Design the holder that keeps a 1 kg steel weight in place on the tail of a walking robot.
- The weight is a cylinder of 53 mm diameter and 58 mm length, lying fore and aft in a bed: the edges of a 28 mm wide window in the tail frame, hollowed to fit it over 1.5 mm on each side. Its axis is 21.5 mm above the top of the tail frame.
- The frame is 5 mm thick. Slots 5.5 mm wide run fore and aft through it, 36 mm to each side of the weight's axis.
- Users shift the weight by up to 66 mm to balance the robot. Nothing should have to come off for that.
- Jolts of 30 N along the bed must not move it.
- Two a year, for indoor use.

Friction has to hold 30 N, so the weight must be pressed down, not just surrounded. The strap has a 53 mm bore that matches the weight, and its feet end 0.8 mm above the frame. Two M3 screws through the slots draw the feet down until they seat, and the strap's spring then presses on the weight. I estimate 250 N; at a friction coefficient of 0.2 that holds 50 N on the bed alone and as much again under the strap, to be tested. Nylon relaxes under lasting strain. If half the force goes, bed and strap still hold 2 × 0.2 × 125 = 50 N together, but seated feet can't be tightened further. So the test must be repeated after some weeks; if the weight slips, file a few tenths of a millimetre off the feet. Since the feet seat, the screws can't overload the arch. They can crush the feet: at 0.5 N m an M3 screw pulls about 800 N, or 50 MPa under its head. Tighten only until the feet seat.

The strap is 6 mm thick and 13 mm wide. Half of 250 N on 78 mm² is 1.6 MPa of pull in each leg. The screws stand 6.4 mm outside the middle of the legs and bend them too: 125 N × 6.4 mm on a section modulus of 70 mm³ is 11 MPa. Together that is 13 MPa, against about 45 MPa for the strength of PA12. It is printed in PA12 on its side, so that the layers run round the arch. The legs flare by 0.5 mm to go over the weight. Easing the two nuts frees strap and weight to slide together. There is a 3 mm hole in the crown.

The part in build123d (millimetres):

```python
"""Ballast clamp. A strap that two screws draw down through the slots until its feet seat. Strap and tail frame spring, and keep the weight pressed into its bed."""

import math
from build123d import *

LEAD_IN = 0.5
WINDOW_HALF = 14
SLOT_Y = 36
BALLAST = 53
BALLAST_BED = 1.5
BALLAST_HEIGHT = math.sqrt((BALLAST / 2) ** 2 - (WINDOW_HALF + BALLAST_BED) ** 2)
CLAMP_WIDTH, CLAMP_WALL, CLAMP_FOOT, CLAMP_HALF, CLAMP_HOLE = 13, 6, 8, 42, 3
CLAMP_PINCH = 0.8  # under the feet, before the two screws draw them down
CLEAR_M3 = 3.4


def rod(diameter, start, end):
    start, end = Vector(start), Vector(end)
    return Solid.make_cylinder(diameter / 2, (end - start).length, Plane(start, z_dir=end - start))


def bore(diameter, depth, plane, lead_in=LEAD_IN):
    """A hole below a plane, with a chamfered mouth."""
    mouth = Solid.make_cone(diameter / 2, diameter / 2 + lead_in, lead_in, plane.offset(-lead_in))
    return Solid.make_cylinder(diameter / 2, depth, plane.offset(-depth)).fuse(mouth)


def outline(points, plane=Plane.XY, rounds=None):
    """A polygon on a plane; rounds gives a radius for some of its corners, by their number."""
    face = Face(Wire.make_polygon([(*p, 0) for p in points]))
    for k, radius in (rounds or {}).items():
        face = face.fillet_2d(radius, [face.vertices().sort_by_distance((*points[k], 0))[0]])
    return plane.from_local_coords(face)


def prism(points, plane, start, end, rounds=None):
    return Solid.extrude(outline(points, plane.offset(start), rounds), plane.z_dir * (end - start))


def mirrored(points):
    """Completes half an outline across its second coordinate."""
    return [*points, *[(u, -v) for u, v in reversed(points) if v]]


def facing(origin, z_dir, x_dir=None):
    return Plane(origin=origin, z_dir=z_dir, x_dir=x_dir)


outer = BALLAST / 2 + CLAMP_WALL
with BuildPart() as clamp:
    with BuildSketch(Plane.YZ):
        with Locations((0, BALLAST_HEIGHT)):
            Circle(outer)
        Rectangle(2 * outer, BALLAST_HEIGHT, align=(Align.CENTER, Align.MIN))
        with Locations((0, CLAMP_PINCH)):
            Rectangle(2 * CLAMP_HALF, CLAMP_FOOT, align=(Align.CENTER, Align.MIN))
            Rectangle(2 * outer, outer, align=(Align.CENTER, Align.MAX), mode=Mode.SUBTRACT)
    extrude(amount=CLAMP_WIDTH / 2, both=True)
    add([bore(BALLAST, CLAMP_WIDTH, facing((way * CLAMP_WIDTH / 2, 0, BALLAST_HEIGHT), (way, 0, 0))) for way in (-1, 1)], mode=Mode.SUBTRACT)
    # the legs flare, to go over the weight
    legs = [(BALLAST_HEIGHT, BALLAST / 2), (0, BALLAST / 2 + LEAD_IN)]
    add(prism([(y, z) for z, y in mirrored(legs)], Plane.YZ, -CLAMP_WIDTH, CLAMP_WIDTH), mode=Mode.SUBTRACT)
    add(rod(CLAMP_HOLE, (0, 0, BALLAST_HEIGHT), (0, 0, BALLAST_HEIGHT + outer)), mode=Mode.SUBTRACT)
    with Locations(*[(0, y, CLAMP_PINCH + CLAMP_FOOT) for y in (-SLOT_Y, SLOT_Y)]):
        Hole(CLEAR_M3 / 2, CLAMP_FOOT)

result = clamp.part
```
